The gripper of our robot has a worm that turns two wheels, one on either side. It needs something to hold grease round the worm and keep grit out. There is no load on it.

Measure from the palm's face, z forward. The worm is 22 mm across and runs along z at 40 rpm. A thrust bearing, 24 across, fills the last 5.75 mm before a bridge at z = 56. The wheels are 49.2 across and 14.8 thick; their axes are at z = 32, 31 mm to either side of the worm. Two flat plates, 35 apart, close the space above and below. Beside the wheels, links swing to within 17.7 mm of the worm's axis.

Four M3 screw heads, 5.5 across and 3 high, stand on the palm on a 30 mm circle, at 45 degrees to the plates. 100 a year.

Nothing loads this part, so its job is to fill the space closely. I make a block of 34.6 × 32 × 55.6 mm. Palm, bridge and both plates shut it in with 0.4 mm to spare in height and in length, and it needs no screws. Toward the wheels, the screw heads in their pockets hold it, with 0.5 mm of play. The swinging links pass 1.7 mm away.

A 23.2 mm bore leaves 0.6 mm round the worm, a small space that keeps grease on the threads. It widens to 25 over the last 12.5 mm, where the thrust bearing lies, and to 27 over the first 3.6 mm. Each wheel reaches in through a curved slot with 0.6 mm over its tips and 0.4 on each side, so there is little way in for grit. Four shallow pockets clear the screw heads.

The slots cut across the bore from both sides. At 100 a year a mould with side cores isn't worth making, and printing from PA12 powder forms the crossing cavities in one go. PA12 also stands up to grease.

Printing sets three of these sizes. Printed PA12 holds about ±0.3 mm, so a block of 34.8 × 32 × 55.8 mm could come out 35.1 mm high and 56.1 long, too big for plates 35 apart and a bridge at 56. Mine comes out 34.9 high and 55.9 long at most, and goes in. A bore of 23.2 mm right down to the palm would leave only 0.15 mm between itself and each screw pocket, where a printed wall needs about 0.8; it would be a skin that can break off into the grease. So the bore is 27 mm wide there, and the pockets open into it. And if the bore widened to 25 only over the last 6.25 mm, which is enough for the thrust bearing, the step would come within 0.16 mm of each slot and leave another such skin. Over 12.5 mm, the slots cut the step away there.

CAD program (CadQuery, mm):

```python
"""Worm shroud. Holds the grease round the worm and keeps grit out; the wheels reach in through close slots. X runs from plate to plate, Y toward a wheel, Z forward from the palm's face"""

import cadquery as cq

PALM = 512
GRIP_WORM = (2, 22, 18)
GRIP_X, GRIP_Z = 562, (GRIP_WORM[0] * GRIP_WORM[1] + GRIP_WORM[2]) / 2  # the wheels' axes; PALM, GRIP_X and BRIDGE_X count from the wrist joint
PALM_H = 35
HEAD = {3: 5.5, 4: 7, 5: 8.5, 6: 10, 8: 13, 10: 16}

PALM_T = 18
BRIDGE_X = (586, 610)
WHEEL_T = 14.8
CAGE_T, BACKING_T = 3, 2.75  # needle cage with the thin washer that lies on the bridge; the thick washer that spans the worm's shoulder, at 240 MPa in a full grip
THRUST_T = CAGE_T + BACKING_T
GRIP_MOTOR_SCREWS = (30 / 2, 45, 360, 4)  # radius, start angle, sweep, count

module, count, d = GRIP_WORM
length, middle = BRIDGE_X[0] - PALM - PALM_T - 0.4, GRIP_X - PALM - PALM_T  # printed PA12 holds 0.3 either way, so length and height are 0.4 under their room

wheels = (
    cq.Workplane("YZ")
    .pushPoints([(-GRIP_Z, middle), (GRIP_Z, middle)])
    .circle((module * (count + 2.6) + 1.2) / 2)
    .extrude(WHEEL_T / 2 + 0.4, both=True)
)

shroud = (
    cq.Workplane("XY")
    .box(PALM_H - 0.4, 32, length, centered=(True, True, False))
    .edges("|Z")
    .fillet(1)
    .faces(">Z")
    .workplane(origin=(0, 0, 0))
    .cboreHole(d + 2 * module + 1.2, 25, THRUST_T + 6.75)  # so deep that the slots cut its step away
    .faces("<Z")
    .workplane(origin=(0, 0, 0))
    .circle(27 / 2)
    .cutBlind(-3.6)  # the screw pockets open into it
    .faces("<Z")
    .workplane(origin=(0, 0, 0))
    .polarArray(*GRIP_MOTOR_SCREWS)
    .circle((HEAD[3] + 1) / 2)
    .cutBlind(-3.6)
    .cut(wheels)
)

result = shroud
```
